One shaft carries the rotor, both bearings and the encoder of a servo motor and drives the customer's pulley, at up to 5,000 rpm and 1.91 N m, with 200 N across it 19 mm ahead of the mounting face and 69 N pushing it rearward. Counted rearward from that face, the pulley needs 14 mm h6 and a 5 × 5 × 22 mm key out to −30 mm; the 14.8 mm bore of a cap ends at −1.5 mm; bearings of 15 and 12 mm bore lie at 1.5 to 10.5 and 60 to 68 mm, the front one held by a 1 mm circlip; a magnet core of 16 mm H7 bore fills 20.5 to 48.5 mm; a wall with an 11 mm hole spans 69.2 to 73 mm; and an 8 mm encoder hub starts at 79.7 mm, 12 mm long, its two set screws at 88.7 mm, one in line with the key and one square to it. Yearly need: 30,000.

Bearings, core and hub are pushed on from one end or the other, so the diameters rise from both ends to a single 19 mm collar between 10.5 and 20.5 mm. The front bearing stops on one side of it and the core on the other.

Bending is greatest at the front bearing's centre: 200 × 25 = 5.0 N m, or about 15 MPa at 15 mm diameter. C45 carries that with a wide margin, even at the circlip groove, so the bores of the neighbours set the sizes. The shaft is turned, then its five seats are ground on the centres. Grooves 1.2 mm wide let the wheel run out at the shoulders.

The core's seat is 16.025 mm, a press that holds the torque without a key. The encoder's seat is 7.99 mm, so the hub slides on to its shoulder, and a flat 0.5 mm deep sets its angle. The tail between is 10 mm, clear of the wall. The keyway is 3 mm deep and open at the tip.

The part in build123d (millimetres):

```python
"""Shaft."""

from math import radians, tan
from build123d import *

FLANGE_L = 12
LEAD_IN = 0.4
HOUSING_L = 54
SPIGOT_L = 3.5
FRONT_BEARING = (15, 32, 9, 20.4, 21)  # 6002-2RS
REAR_BEARING, REAR_BEARING_AT = (12, 28, 8, 17.1, 17.7), 60  # 6001-2RS
SHOULDER_T = 1.5
CLIP_GROOVE_D = 14.3
CLIP_GROOVE_W = 1.1
SHAFT_D, SHAFT_OUT, TIP_CHAMFER, CENTRE_D = 14, 30, 1, 3
KEY_W = 5
KEY_L = 22
KEYWAY_DEPTH = 3
KEYWAY_W = KEY_W - 0.02  # P9
SEAT_FROM, COLLAR_D, CORE_SEAT_D, NECK_D, TAIL_D, HUB_SEAT_D = -1.3, 19, 16, 15, 10, 8
BEARING_PRESS = 0.002
CORE_PRESS = 0.025
HUB_PLAY = 0.01
FLAT_L, FLAT_DEPTH = 4, 0.5  # in line with the keyway; it clocks the encoder's hub
RELIEF_W, RELIEF_DEPTH = 1.2, 0.2  # wheel run-outs
STACK_AT = 20.5
SHEET_T = 0.5
SHEETS = 56
RIM_T = 2
HOLDER_H = 13
DISC_T = 0.8
DETECTOR_H = 1
READ_GAP = 1  # between the encoder's disc and its detector; the hub's shoulder sets it within 0.4
HUB_L = 12
HUB_FLANGE_T = 2
SET_SCREW_Z = 9
BRACKET_AT = FLANGE_L + HOUSING_L
COVER_AT = BRACKET_AT + RIM_T
ENCODER_AT = COVER_AT + SPIGOT_L
STACK_L = SHEETS * SHEET_T
STACK_END = STACK_AT + STACK_L
SHOULDER_AT = FLANGE_L - SHOULDER_T
FRONT_BEARING_AT = SHOULDER_AT - FRONT_BEARING[2]
WAVE_AT = REAR_BEARING_AT + REAR_BEARING[2]
DISC_AT = ENCODER_AT + HOLDER_H - DETECTOR_H - READ_GAP - DISC_T
HUB_AT = DISC_AT - HUB_FLANGE_T
SHAFT_END = HUB_AT + HUB_L


def slope(angle):
    return tan(radians(angle))


def outline(corners, plane=Plane.XY):
    """A sketch through corners (x, y) or (x, y, radius)."""
    with BuildSketch(plane) as sketch:
        with BuildLine():
            Polyline([c[:2] for c in corners], close=True)
        make_face()
        for radius in sorted({c[2] for c in corners if len(c) > 2}):
            spots = [Vector(c[:2]) for c in corners if c[2:] == (radius,)]
            fillet([v for v in sketch.vertices() if any((Vector(v) - s).length < 1e-5 for s in spots)], radius)
    return sketch.sketch


def section(points):
    """Half a section (radius, z), to revolve about z."""
    return outline(points, Plane.XZ)


FRONT_SEAT = (FRONT_BEARING[0] + BEARING_PRESS, SEAT_FROM, SHOULDER_AT)
CORE_SEAT = (CORE_SEAT_D + CORE_PRESS, STACK_AT, STACK_END + 1)
REAR_SEAT = (REAR_BEARING[0] + BEARING_PRESS, REAR_BEARING_AT, WAVE_AT + LEAD_IN)
HUB_SEAT = (HUB_SEAT_D - HUB_PLAY, HUB_AT, SHAFT_END)


def relief(d, z, way):
    """The run-out groove at a ground seat's shoulder, from the shoulder outward."""
    return [(d / 2 - RELIEF_DEPTH, z), (d / 2 - RELIEF_DEPTH, z + way * RELIEF_W), (d / 2, z + way * RELIEF_W)]


out, front, collar, core, rear, hub = SHAFT_D / 2, FRONT_SEAT[0] / 2, COLLAR_D / 2, CORE_SEAT[0] / 2, REAR_SEAT[0] / 2, HUB_SEAT[0] / 2
centre, groove = CENTRE_D / 2 / slope(30), FRONT_BEARING_AT - CLIP_GROOVE_W
with BuildPart() as shaft:
    revolve(section([
        (0, centre - SHAFT_OUT), (CENTRE_D / 2, -SHAFT_OUT), (out - TIP_CHAMFER, -SHAFT_OUT), (out, TIP_CHAMFER - SHAFT_OUT), (out, SEAT_FROM),
        # Front bearing seat with its circlip groove, and the collar
        (front, SEAT_FROM + 0.6), (front, groove), (CLIP_GROOVE_D / 2, groove), (CLIP_GROOVE_D / 2, FRONT_BEARING_AT), (front, FRONT_BEARING_AT),
        *relief(*FRONT_SEAT[::2], -1)[::-1], (collar, SHOULDER_AT), (collar, STACK_AT),
        # Seats of rotor core, rear bearing and encoder hub
        *relief(*CORE_SEAT[:2], 1), (core, STACK_END), (NECK_D / 2, CORE_SEAT[2]), (NECK_D / 2, REAR_BEARING_AT),
        *relief(*REAR_SEAT[:2], 1), (rear, WAVE_AT), (rear - LEAD_IN, REAR_SEAT[2]), (TAIL_D / 2, REAR_SEAT[2]), (TAIL_D / 2, HUB_SEAT[1]),
        *relief(*HUB_SEAT[:2], 1), (hub, SHAFT_END - LEAD_IN), (hub - LEAD_IN, SHAFT_END), (CENTRE_D / 2, SHAFT_END), (0, SHAFT_END - centre)]), Axis.Z)
    # Keyway, open at the tip
    with BuildSketch(Plane((0, out - KEYWAY_DEPTH, -SHAFT_OUT), (0, 0, 1), (0, 1, 0))):
        SlotCenterToCenter(2 * KEY_L - KEY_W, KEYWAY_W)
    extrude(amount=KEY_W, mode=Mode.SUBTRACT)
    with Locations((0, HUB_SEAT_D / 2, HUB_AT + SET_SCREW_Z)):
        Box(HUB_SEAT_D, 2 * FLAT_DEPTH, FLAT_L, mode=Mode.SUBTRACT)

result = shaft.part
```
